We have a bought bronze worm wheel and need the worm for it. It lifts a robot's arm and should hold it by itself.

Wheel: module 4, 20° pressure angle, 52 teeth, right hand, throated for a single-start worm of 42 mm pitch diameter; 217 mm across the tips in the throat; 125.5 mm between the axes. Peak output 2,000 N m.

Along the worm, from the point nearest the wheel's axis:
- the case has one straight bore of 52 mm, through which the worm goes in;
- two taper bearings, 25 x 52 x 16.25, have their outer faces at ±86;
- on one side a gearmotor is mounted at 95. Its hollow output, 19 mm with a 6 mm keyway, is 38 deep and gives 76 N m;
- on the other side a fixed cap shuts the bore, so nothing may pass -86.

Greased for life, 25 a year.

The wheel fixes the thread: module 4 on a 42 mm pitch diameter gives a lead angle of 5.5°, near the friction angle of greased bronze, so the worm holds its load or nearly so. The motor should still have a brake.

The tips measure 50 mm and pass the 52 mm bore. The thread is 80 mm long, about the 82 mm over which the wheel's throat can reach it. Beyond it the shaft drops to 31 mm, below the root, so the groove runs out freely. With square ends the thread would thin to a feather edge of 20°, which could chip once hard and fall into the mesh. So I turn a 45° chamfer of 9.5 mm on each end, down to the 31 mm shaft: the thread gets lower as it thins, and its edge keeps 20 + 45 = 65°. The crest stays whole over 80 - 2 x 9.5 = 61 mm. Handbooks ask for at least the chord that the wheel's tip circle cuts from the worm's pitch line, 2 x √(108.5² - 104.5²) = 58 mm. The 31 mm shaft's shoulders against the bearings take the thrust: 2,000 / 0.1045 = 19 kN.

The 19 mm stub ends at 127 and has a 25 mm keyway. Counting only the 15.5 mm core beside the key, 76 N m gives 104 MPa.

I turn it from 42CrMo4, then harden and grind it, since the flanks slide on bronze under full load.

The part in build123d (millimetres):

```python
"""Shoulder worm."""

import math
from types import SimpleNamespace as Sizes
from build123d import *

TAPERS = {30204: (20, 47, 15.25, 14, 12), 30205: (25, 52, 16.25, 15, 13), 30207: (35, 72, 18.25, 17, 15), 30210: (50, 90, 21.75, 20, 17), 32005: (25, 47, 15, 15, 11.5),
          32006: (30, 55, 17, 17, 13), 32007: (35, 62, 18, 18, 14), 32008: (40, 68, 19, 19, 14.5)}  # ISO 355: bore, outside, and the widths of the whole, the cone and the cup
LARGE = Sizes(name="Shoulder", module=4, teeth=52, worm_d=42, thread=40, face=32, hub=24, hex=43, radius=123, block=95, side=43, bolt=35, screw=6, stub=19, motor_d=80,
              front=TAPERS[30210], rear=TAPERS[32008], ends=TAPERS[30205], seal=(60, 80, 8), lid=55, out=71, back=57, flange=130, out_r=50, out_screw=12, foot_r=58, foot_screw=10, window=82)
MEDIUM = Sizes(name="Elbow", module=4, teeth=36, worm_d=42, thread=34, face=30, hub=16, hex=34, radius=93, block=76, side=35, bolt=28, screw=5, stub=19, motor_d=70,
               front=TAPERS[32008], rear=TAPERS[32006], ends=TAPERS[30205], seal=(48, 62, 8), lid=44, out=58, back=46, flange=96, out_r=37, out_screw=10, foot_r=42, foot_screw=8, window=62)
SMALL = Sizes(name="Wrist", module=3, teeth=40, worm_d=36, thread=26, face=24, hub=14, hex=30, radius=79, block=66, side=32, bolt=25.5, screw=5, stub=16, motor_d=62,
              front=TAPERS[32007], rear=TAPERS[32005], ends=TAPERS[30204], seal=(42, 55, 8), lid=44, out=58, back=46, flange=78, out_r=31, out_screw=8, foot_r=35, foot_screw=8, window=46)
JAW = Sizes(module=2, teeth=33, worm_d=24, thread=20, face=16)
for size in (LARGE, MEDIUM, SMALL, JAW):
    size.helix = math.degrees(math.asin(size.module / size.worm_d))  # about 5 degrees, near the friction angle: the worm holds its load or nearly so
    size.lead = math.pi * size.module / math.cos(math.radians(size.helix))
    size.pitch_r = size.lead * size.teeth / 2 / math.pi
    size.centres = size.pitch_r + size.worm_d / 2
SPIGOT = 9
UP = (0, 0, 1)
RIGHT = (1, 0, 0)


def outline(*corners, bevel=False):
    """A face through (x, y) corners; a third number rounds the corner, or bevels it."""
    ends = []
    for k, corner in enumerate(corners):
        p, size = Vector(corner[:2]), corner[2] if len(corner) > 2 else 0
        a, b = ((Vector(corners[j % len(corners)][:2]) - p).normalized() for j in (k - 1, k + 1))
        half = math.radians(a.get_angle(b)) / 2
        back = size if bevel else size / math.tan(half)
        middle = p + (a + b).normalized() * (size / math.sin(half) - size) if size else p
        ends.append((p + a * back, middle, p + b * back, size))
    edges = []
    for (start, middle, end, size), following in zip(ends, ends[1:] + ends[:1]):
        if size:
            edges.append(Edge.make_line(start, end) if bevel else Edge.make_three_point_arc(start, middle, end))
        if (following[0] - end).length > 1e-6:
            edges.append(Edge.make_line(end, following[0]))
    face = Face(Wire(edges))
    return face if face.normal_at().Z > 0 else -face


def half_section(*corners):
    """Half of a turned piece as (radius, z); a third number is a chamfer."""
    return Plane.XZ * outline(*corners, bevel=True)


KEYS = {12: (4, 4, 2.5), 14: (5, 5, 3), 16: (5, 5, 3), 19: (6, 6, 3.5), 25: (8, 7, 4), 35: (10, 8, 5)}  # DIN 6885: width, height, depth in the shaft


def key_outline(d, length, z):
    return Plane(origin=(d / 2 - KEYS[d][2], 0, z), x_dir=UP, z_dir=RIGHT) * outline(*[(x * length / 2, y * KEYS[d][0] / 2, KEYS[d][0] / 2) for x, y in ((-1, -1), (1, -1), (1, 1), (-1, 1))])


def worm_groove(size):
    """Inner radius, outer radius and the widths there, of a right-handed groove of 20 degrees."""
    slope = 2 * math.tan(math.radians(20)) * size.module
    return size.worm_d / 2 - 1.25 * size.module, size.worm_d / 2 + size.module, size.lead / 2 - 1.25 * slope, size.lead / 2 + slope


def cut_worm(size):
    """Cuts the groove through a collar about z = 0, where the thread's crest points along x."""
    root, tip, floor, mouth = worm_groove(size)
    over = mouth + 2 * 0.5 * math.tan(math.radians(20))
    section = half_section((root, -floor / 2), (tip + 0.5, -over / 2), (tip + 0.5, over / 2), (root, floor / 2))
    turn = Solid.sweep(section, Wire([Edge.make_helix(size.lead, size.lead, size.worm_d / 2)]), is_frenet=True)
    count = math.ceil(size.thread / size.lead + 1)
    for k in range(-count, count):
        add(Pos(0, 0, (k + 0.5) * size.lead) * turn, mode=Mode.SUBTRACT)


size = LARGE

root, tip = worm_groove(size)[:2]
neck, journal, end = root - 0.5, size.ends[0] / 2, size.block - SPIGOT
shoulder = end - size.ends[2]
run_out = tip - neck  # this chamfer reaches under the root, so the thread runs out without a feather edge
with BuildPart() as piece:
    revolve(half_section((0, -end), (journal, -end, 0.8), (journal, -shoulder), (neck, -shoulder), (neck, -size.thread), (tip, -size.thread, run_out), (tip, size.thread, run_out), (neck, size.thread), (neck, shoulder),
                         (journal, shoulder), (journal, end + 1, 0.8), (size.stub / 2, end + 1), (size.stub / 2, size.block + 32, 0.8), (0, size.block + 32)), axis=Axis.Z)
    cut_worm(size)
    extrude(key_outline(size.stub, 25, size.block + 16), 10, dir=RIGHT, mode=Mode.SUBTRACT)

result = piece.part
```
